- Joins a camera head to its tilt servo and nods with it, 68° down and 9° up.
- Datum: the tilt axis; x forward, z up at rest.
- The servo lies between two horns whose outer faces are 38 apart, each with four M2 threads on a 16 mm circle. Its case reaches 11 above the axis and 14 fore and aft.
- The head stands 52 above the axis on four M3 screws, 14 x 18 apart, centred 1 behind the axis.
- Leads with plugs pass up into the head and need a 13 mm way.
- The neck turns in a round opening 78 across, whose rim is 9 below the axis; a fixed block lies 43 below.
- Servo peak: 4 N m.
- 100 a year.

The fork must be stiff, since any play shows in the camera's picture, so it is one milled piece that grips the servo from both sides. Aluminium keeps the nodding mass low.

Two 4 mm cheeks stand 38 mm apart against the horns, making it 46 mm wide. A 6 mm bridge joins them with its underside 25 mm above the axis; the servo's corner sweeps only √(14² + 11²) = 18 mm, which leaves room for the leads. The cheeks end 13 mm below the axis with rounded corners, so they swing inside the 78 mm opening.

A stalk of 22 x 26 mm rises to the head's seat. It has four M3 threads 10 deep and the 13 mm way through its middle, down through the bridge.

At peak, four M2 screws on an 8 mm radius share 4 / 0.008 / 4 = 125 N each.

The part in build123d (millimetres):

```python
"""Neck fork."""

import math
from build123d import *

WIDE_BUSH_HOLE = 13
SERVO = (46, 28, 34)
HORN_PCD = 16
FORK_SIDE, FORK_CHEEK, STALK_TOP, STALK_HOLES = [(-24, -13, 5), (27, -13, 5), (25, 12, 20), (16, 31, 8), (-18, 31, 2)], 4, 52, (14, 18)
CLEAR = {2: 2.4, 2.5: 2.9, 3: 3.4, 4: 4.5, 5: 5.5, 6: 6.6, 8: 9}  # ISO 273
UP = (0, 0, 1)
DOWN = (0, 0, -1)
RIGHT = (0, -1, 0)
CUT = Mode.SUBTRACT
HANGING = (Align.CENTER, Align.CENTER, Align.MAX)


def sin(degrees):
    return math.sin(math.radians(degrees))


def cos(degrees):
    return math.cos(math.radians(degrees))


def tan(degrees):
    return math.tan(math.radians(degrees))


def level(z):
    return Plane.XY.offset(z)


def flank(y):
    """Sketches in x and z; extrudes toward -y."""
    return Plane.XZ.offset(-y)


def across(x):
    """Sketches in y and z; extrudes toward +x."""
    return Plane.YZ.offset(x)


def rect(x0, x1, y0, y1, r=0):
    return [(x0, y0, r), (x1, y0, r), (x1, y1, r), (x0, y1, r)]


def outline(plane, corners):
    """A polygon of corners (u, v), or (u, v, radius) where they are rounded."""
    points, turns = [Vector(c[0], c[1]) for c in corners], []
    for k, (corner, p) in enumerate(zip(corners, points)):
        r = corner[2] if len(corner) > 2 else 0
        back, on = (points[k - 1] - p).normalized(), (points[(k + 1) % len(points)] - p).normalized()
        half = back.get_angle(on) / 2
        turns.append((p + back * (r / tan(half)), p + (back + on).normalized() * (r / sin(half) - r), p + on * (r / tan(half))) if r else (p,))
    with BuildSketch(plane) as sketch:
        with BuildLine():
            for before, turn in zip(turns[-1:] + turns, turns):
                if (turn[0] - before[-1]).length > 1e-6:
                    Line(before[-1], turn[0])
                if len(turn) > 1:
                    ThreePointArc(*turn)
        make_face()
    return sketch.sketch


def seats(way, points, z=None):
    """Places of holes or screws on a face that looks that way."""
    return [Plane(p if z is None else (*p, z), z_dir=way).location for p in points]


def grid(a, b, at=(0, 0)):
    return [(at[0] + i * a / 2, at[1] + j * b / 2) for i in (-1, 1) for j in (-1, 1)]


def circle(pcd, count, start=0, at=(0, 0)):
    return [(at[0] + pcd / 2 * cos(start + 360 * k / count), at[1] + pcd / 2 * sin(start + 360 * k / count)) for k in range(count)]


def within(frame, places):
    return [frame * place for place in places]


def sunk(places, depth):
    return [place * Pos(0, 0, -depth) for place in places]


def drill(places, d, depth):
    """Plain holes; one at a screw's own diameter is tapped, one at a dowel's is reamed."""
    with Locations(*places):
        Cylinder(d / 2, depth, align=HANGING, mode=CUT)


HORN_Y = SERVO[2] / 2 + 2
TILT_SERVO_AT = Plane((0, 0, 0), x_dir=UP, z_dir=RIGHT).location
HORN_SEATS = seats(UP, circle(HORN_PCD, 4), HORN_Y) + seats(DOWN, circle(HORN_PCD, 4), -HORN_Y)
STALK_SEATS = seats(UP, grid(*STALK_HOLES, (-1, 0)), STALK_TOP)

half, top = HORN_Y + FORK_CHEEK, FORK_SIDE[-1][1]
with BuildPart() as fork:
    extrude(outline(flank(half), FORK_SIDE), 2 * half)
    extrude(outline(across(-40), [(-HORN_Y, -20), (HORN_Y, -20), (HORN_Y, top - 6), (-HORN_Y, top - 6)]), 80, mode=CUT)
    extrude(outline(level(top - 1), rect(-12, 10, -13, 13, 2)), STALK_TOP - top + 1)
    drill(sunk(within(TILT_SERVO_AT, HORN_SEATS), -FORK_CHEEK), CLEAR[2], FORK_CHEEK)
    drill(STALK_SEATS, 3, 10)
    drill([Pos(-1, 0, STALK_TOP)], WIDE_BUSH_HOLE, STALK_TOP - top + 6)  # for the head's leads

result = fork.part
```
